The strain gauges of a 300 kN load cell need a cover against cement dust and oil that carries none of the force. The cell's steel element stands between a platen at height 0 and a crosshead at 80 mm, both fitted after the cover. Its lower flange is 81.6 mm in diameter up to 20 mm; a groove centred at 10 mm, with a 77.2 mm root, holds a 77 x 3 mm O-ring. Its upper flange is 81.9 mm in diameter from 58 to 80 mm. Between them is a 36 mm waist with gauges and wiring. Under load the element shortens by about 0.05 mm. One cable leaves sideways through an M12 x 1.5 gland, 15 mm across flats. 300 a year.

The case is a sleeve fixed at one end only. It is bonded to the upper flange, while its lower end slides on the O-ring as the element shortens. It runs from 1 to 79.5 mm, so neither platen nor crosshead touches it.

Stainless 304 tube is turned to 92 mm outside and 82 mm inside. That bore squeezes the ring by 3 - (82 - 77.2) / 2 = 0.6 mm, or 20%. The 5 mm wall gives the gland about 4 mm of thread below a 20 mm spot face.

A square edge or the threaded port would cut the ring. The lower mouth therefore opens by 1 mm on the radius at 20 degrees, with both edges rounded to 0.5 mm, and the case goes on from above. The ring then runs only 9 mm into it, and the port's edge stops 22 mm above the groove. Lead-in and bore are turned in one pass, so no step lies between them.

The part in FreeCAD (millimetres):

```python
"""Load cell case. It goes on from above, lead-in first, so that its port never crosses the O-ring."""

from math import radians, tan

import FreeCAD as App
import Part
from FreeCAD import Vector

CELL_D, CELL_H, SPOT_D = 92, 80, 20
CELL_BORE = 82
CELL_LEAD_W, CELL_LEAD_ANGLE, CELL_LEAD_R = 1, 20, 0.5

CELL_PORT = Vector(CELL_D / 2 - 1, 0, CELL_H / 2)

inner, outer, bottom, top = CELL_BORE / 2, CELL_D / 2, 1, CELL_H - 0.5
lead_top = bottom + CELL_LEAD_W / tan(radians(CELL_LEAD_ANGLE))

wall = Part.makeCylinder(outer, top - bottom, Vector(0, 0, bottom))
bore = Part.makeCylinder(inner, top - lead_top, Vector(0, 0, lead_top))
lead = Part.makeCone(inner + CELL_LEAD_W, inner, lead_top - bottom, Vector(0, 0, bottom))
wall = wall.cut(bore.fuse(lead)).Solids[0]

lead_edges = [e for e in wall.Edges
              if isinstance(e.Curve, Part.Circle)
              and e.Curve.Radius < outer - 0.1
              and e.Curve.Center.z < lead_top + 0.1]
wall = wall.makeFillet(CELL_LEAD_R, lead_edges)

top_edges = [e for e in wall.Edges
             if isinstance(e.Curve, Part.Circle)
             and e.Curve.Radius < outer - 0.1
             and e.Curve.Center.z > top - 0.1]
wall = wall.makeChamfer(1, top_edges)

spot = Part.makeCylinder(SPOT_D / 2, 2, CELL_PORT, Vector(1, 0, 0))
port = Part.makeCylinder(12 / 2, 8, CELL_PORT, Vector(-1, 0, 0))

result = wall.cut(spot).cut(port)
Part.show(result)
```
